Needed: the end closure for two small air cylinders in one housing, which also takes their air fittings. 1,000 a year.

Positions are from the housing's centreline (Y) and mounting face (Z), in mm.

- Housing end: 45.2 wide, 22.2 high. Bores of 12.0 at Y ±9.45, Z 12.0.
- Rubber gaskets stand 0.4 proud of their seats and must be pressed flush. Each rings a bore and, beside it, an air passage to the front of the other cylinder. The seats reach out to Y ±17.55, and from Z 3.6 to 20.1.
- Tapped 4-40 holes at Y ±18.65, Z 5.2 and 17.0.
- Locating holes, 2.4 across and 2.5 deep, at Y ±20, Z 11.1.
- Fittings: 10-32, reaching in 3.8, at Y ±9.55, Z 11.1.
- Each piston stops against this part through a soft ring, 10.6 outside and 6.0 inside, centred on its bore. Peak about 1,000 N; proof load 3,000 N.
- Pressure: up to 10 bar.
- The air must be metered both ways, so that an unloaded piston runs at about 500 mm/s at 7 bar.

The cap seals, stops the pistons and meters the air, so one flat face does most of the work. I mill it from 10 mm 6061-T6 bar, to a plate 6.4 mm thick with pegs 2.0 mm proud of it, and anodise it.

Each port is threaded 4.3 mm deep, enough for the 3.8 mm fitting, and bored to 5.6 mm with an end mill, which leaves the floor flat; a 118° drill's point is 1.2 mm long and would break through. A 0.55 mm orifice through the remaining 0.8 mm floor meters the air; the speed it gives has to be tested. The thin floor ends 2.93 mm from the bore's axis, and the stop ring begins at 3.0 mm, so the blow lands on thicker metal.

Two milled pegs, 2.2 mm across, locate the cap before the screws go in. The heads sit in 3.3 mm counterbores with 3.1 mm under them.

At the 3,000 N proof load, the two screws nearer the piston take 75 %. The bore's axis lies 0.9 mm above their middle, so the upper one takes about 1,300 N. On 3.9 mm² that is 330 MPa, which alloy steel screws carry.

The part in OpenSCAD (millimetres):

```openscad
// Cap. Sealing face on z = 0; x and y are the unit's Y and Z.

$fn = 96;
eps = 0.01;

HEIGHT = 22.2;
EDGE = 0.2;  // break on outside edges and hole mouths
LEAD = 0.3;  // lead-in on pockets, spigots and shaft ends
SIDES = [1, -1];  // either side of a centreline
UNF_10_32 = [4.826, 0.794, 4.05];
TAP_ROOM = 1.3;  // bored depth under a blind thread
ROW_PITCH = 37.3;
CLEAR_D = 3.2;
CBORE_D = 5.6;
CBORE_DEPTH = 3.3;
PORT_PITCH = 19.1;  // 10-32 UNF ports
PORT_Z = HEIGHT / 2;
PORT_THREAD = 4.3;
ORIFICE_D = 0.55;  // in the floor of each port; it meters all air in and out, and so sets the speed of both pistons
CAP_W = 44.45;
CAP_H = 19.05;
CAP_T = 6.4;
CAP_SCREW_PITCH = 11.8;
CAP_PEG_PITCH = 40.0;
CAP_PEG_D = 2.2;
CAP_PEG_H = 2.0;
ROW_Y = [for (side = SIDES) side * ROW_PITCH / 2];
CAP_SCREWS = [for (y = ROW_Y, side = SIDES) [y, PORT_Z + side * CAP_SCREW_PITCH / 2]];
CAP_PEGS = [for (side = SIDES) [side * CAP_PEG_PITCH / 2, PORT_Z]];
PORTS = [for (side = SIDES) [side * PORT_PITCH / 2, PORT_Z]];


// A solid of revolution about Z from [radius, z] corners.
module turned(outline) {
    rotate_extrude() polygon(outline);
}

// The room of a blind hole with a flat floor and a chamfered mouth, down from z = 0.
module bored(d, depth, mouth) {
    turned([
        [0, eps], [0, -depth], [d / 2, -depth], [d / 2, -mouth],
        [d / 2 + mouth, 0], [d / 2 + mouth, eps]
    ]);
}

// The room of a cap screw in a plate, down from z = 0.
module counterbored(length) {
    r = CLEAR_D / 2;
    big = CBORE_D / 2;
    turned([
        [0, eps], [0, -length - eps], [r + EDGE, -length - eps],
        [r + EDGE, -length], [r, EDGE - length], [r, -CBORE_DEPTH],
        [big, -CBORE_DEPTH], [big, -EDGE / 2],
        [big + EDGE / 2, 0], [big + EDGE / 2, eps]
    ]);
}

module plan() {
    x = CAP_W / 2;
    y = CAP_H / 2;
    translate([0, PORT_Z])
        polygon([
            [x, y - EDGE], [x - EDGE, y], [EDGE - x, y], [-x, y - EDGE],
            [-x, EDGE - y], [EDGE - x, -y], [x - EDGE, -y], [x, EDGE - y]
        ]);
}

module plate() {
    hull() {
        linear_extrude(CAP_T) offset(delta = -EDGE) plan();
        translate([0, 0, EDGE]) linear_extrude(CAP_T - 2 * EDGE) plan();
    }
}

module peg() {
    r = CAP_PEG_D / 2;
    turned([
        [0, -CAP_PEG_H], [r - LEAD, -CAP_PEG_H], [r, LEAD - CAP_PEG_H],
        [r, eps], [0, eps]
    ]);
}

module cap() {
    difference() {
        union() {
            plate();
            // Locating pegs
            for (at = CAP_PEGS) translate(at) peg();
        }
        // Blind ports, each with its metering orifice
        for (at = PORTS) translate([at.x, at.y, CAP_T]) {
            bored(UNF_10_32[0], PORT_THREAD, EDGE);
            bored(UNF_10_32[2], PORT_THREAD + TAP_ROOM, EDGE);
            translate([0, 0, -CAP_T - eps]) cylinder(h = CAP_T, d = ORIFICE_D);
        }
        for (at = CAP_SCREWS) translate([at.x, at.y, CAP_T]) counterbored(CAP_T);
    }
}

cap();
```
